- The swinging right upper arm, in its sleeve, of a seated cobbler on a table automaton.
- Datum: the shoulder axis, where it meets the arm's inner face.
- Shaft: 5 mm steel, enters 12 mm and drives the arm. It has a 2 mm cross hole, 6 mm from its end.
- Chest: a flat side 1.2 mm inward of the arm. A pocket in it, 13 mm across and 4.5 deep, centred 15 mm from the axis and almost straight below, has to limit the swing.
- Forearm: meets a level face 32 mm below the axis, on a 4 mm dowel that stands 10 mm outward and enters 8 mm.
- Motion: about 24 degrees, four times a turn, with as little as 0.18 s from one stroke to the next. It falls back by weight.
- If the fist is held, the shaft brings 0.32 N m.
- Carved and painted; 12 a year.

0.32 N m has to pass from a 5 mm shaft into a light wooden arm, and glue alone is a poor bet there. A 2 mm pin crosses shaft and arm, in a 1.8 mm hole, and bears on the wood with about 30 N at each end. The grain runs down the limb, so that force acts along it, where pine is strongest.

The arm is pine, carved on the router from two sides. It is 48 mm long, up to 30 mm from front to back and about 20 thick, with a rounded shoulder. The inner face is flat, to run beside the chest. The cuff is cut level for the forearm.

For the stop, a 3.8 mm hole, 10.8 deep, lies 15 mm below the shaft. A 16 mm pin of 4 mm pressed into it crosses the gap and reaches 4 mm into the chest's pocket. The pocket then allows about 34 degrees, more than the stroke but not much more.

All holes are drilled in a jig after carving.

CAD program (CadQuery, mm):

```python
"""Stitcher right upper arm."""

import math
import cadquery as cq


def sin(degrees):
    return math.sin(math.radians(degrees))


def cos(degrees):
    return math.cos(math.radians(degrees))


GLUE = 0.1  # glue line between carved faces, and round a dowel
DOWEL = (4, 16)
TIGHT = 0.2
STOP_PIN, STOP_R, STOP_REACH = (4, 16), 15, 4  # a pin in his right arm, so far below the shaft, reaches so far into a pocket in his side
ARM_PLAY = 0.2
COBBLER_SIDE = 19
SLEEVE = [(-48, -13, 13, -3, 19, 2.5), (-44, -15, 15, -3, 20, 2.5), (-40, -14, 14, -3, 19, 2.5), (-37, -12, 12, -3, 17, 2.5), (-20, -13, 13, -3, 18, 2.6), (0, -12, 12, -3, 16, 2.5)]  # from the top down
STITCHER_RIGHT_SHOULDER, STITCHER_RIGHT_TOP = (4, 138), 154
SHAFT_D = 5
SHAFT_IN_ARM = 12


def row_at(rows, z):
    """The section at height z, on smooth curves that pass through the rows and never overshoot them."""
    k = min(max(sum(r[0] <= z for r in rows) - 1, 0), len(rows) - 2)
    rates = [[(v - u) / (b[0] - a[0]) for u, v in zip(a, b)] for a, b in zip(rows, rows[1:])]
    slopes = [rates[0], *([2 * p * q / (p + q) if p * q > 0 else 0 for p, q in zip(a, b)] for a, b in zip(rates, rates[1:])), rates[-1]]
    h = rows[k + 1][0] - rows[k][0]
    t = (z - rows[k][0]) / h
    return [(1 + 2 * t) * (1 - t) ** 2 * a + t * (1 - t) ** 2 * h * p + t * t * (3 - 2 * t) * b + t * t * (t - 1) * h * q
            for a, b, p, q in zip(rows[k], rows[k + 1], slopes[k], slopes[k + 1])]


def carving(rows, crown, step=3, round_by=20):
    """A smooth solid along z through rows (z, back, front, right, left, fullness); fullness 2 is an ellipse, 5 nearly square.
    crown rounds the upper end off over so many millimetres."""
    low, high = rows[0][0], rows[-1][0]
    count = max(round((high - crown - low) / step), 1)
    end = min(max(round(max(crown, (rows[-1][2] - rows[-1][1]) / 2) * 1.3 / step), 5), 16)
    stations = [(low + (high - crown - low) * k / count, 1) for k in range(count + 1)]
    stations += [(high - crown * (1 - sin(82 * k / end)), cos(82 * k / end)) for k in range(1, end + 1)]
    turns = [360 * k / round_by - 180 for k in range(round_by)]
    sections = []
    for z, size in stations:
        _, x0, x1, y0, y1, n = row_at(rows, z)
        points = []
        for a in turns:
            reach = 0.5 / (abs(cos(a)) ** n + abs(sin(a)) ** n) ** (1 / n)
            points.append(cq.Vector((x0 + x1) / 2 + (x1 - x0) * reach * cos(a) * size, (y0 + y1) / 2 + (y1 - y0) * reach * sin(a) * size, z))
        outline = cq.Edge.makeSpline(points, periodic=True, parameters=[*turns, 180])
        sections.append(cq.Wire.assembleEdges([outline]))
    return cq.Workplane(obj=cq.Solid.makeLoft(sections))


gap = COBBLER_SIDE + 1 + ARM_PLAY  # of its inner face from the figure's middle
rise = STITCHER_RIGHT_TOP - STITCHER_RIGHT_SHOULDER[1]
cuff = (0, -math.ceil(SLEEVE[0][4] / 2), SLEEVE[0][0] + rise)
SHAFT_PIN = (2, 16)
STOP_DEEP = STOP_PIN[1] - STOP_REACH - gap + COBBLER_SIDE  # in the arm

rows = [(z + rise, x0, x1, -y1, -y0, n) for z, x0, x1, y0, y1, n in SLEEVE]

# flats that are glued to the next piece
within = (
    cq.Workplane("XY")
    .box(60, 40, 60, centered=(True, False, False))
    .translate((0, -40 - GLUE / 2, cuff[2] + GLUE / 2))
)

dowel_hole = (
    cq.Workplane("XY", origin=(cuff[0], cuff[1], cuff[2] - 0.5))
    .circle((DOWEL[0] + GLUE) / 2)
    .extrude(DOWEL[1] / 2 + 1)
)
shaft_hole = cq.Workplane("XZ").circle((SHAFT_D + GLUE) / 2).extrude(SHAFT_IN_ARM + 0.5)
shaft_pin_hole = (
    cq.Workplane("YZ", origin=(-13, -SHAFT_IN_ARM / 2, 0))
    .circle((SHAFT_PIN[0] - TIGHT) / 2)
    .extrude(13.5 + SHAFT_PIN[1] / 2)
)
stop_hole = (
    cq.Workplane("XZ", origin=(0, 0, -STOP_R))
    .circle((STOP_PIN[0] - TIGHT) / 2)
    .extrude(STOP_DEEP)
)

result = (
    carving(rows, crown=11, step=1.5)
    .intersect(within)
    .cut(dowel_hole)
    .cut(shaft_hole)
    .cut(shaft_pin_hole)
    .cut(stop_hole)
)
```
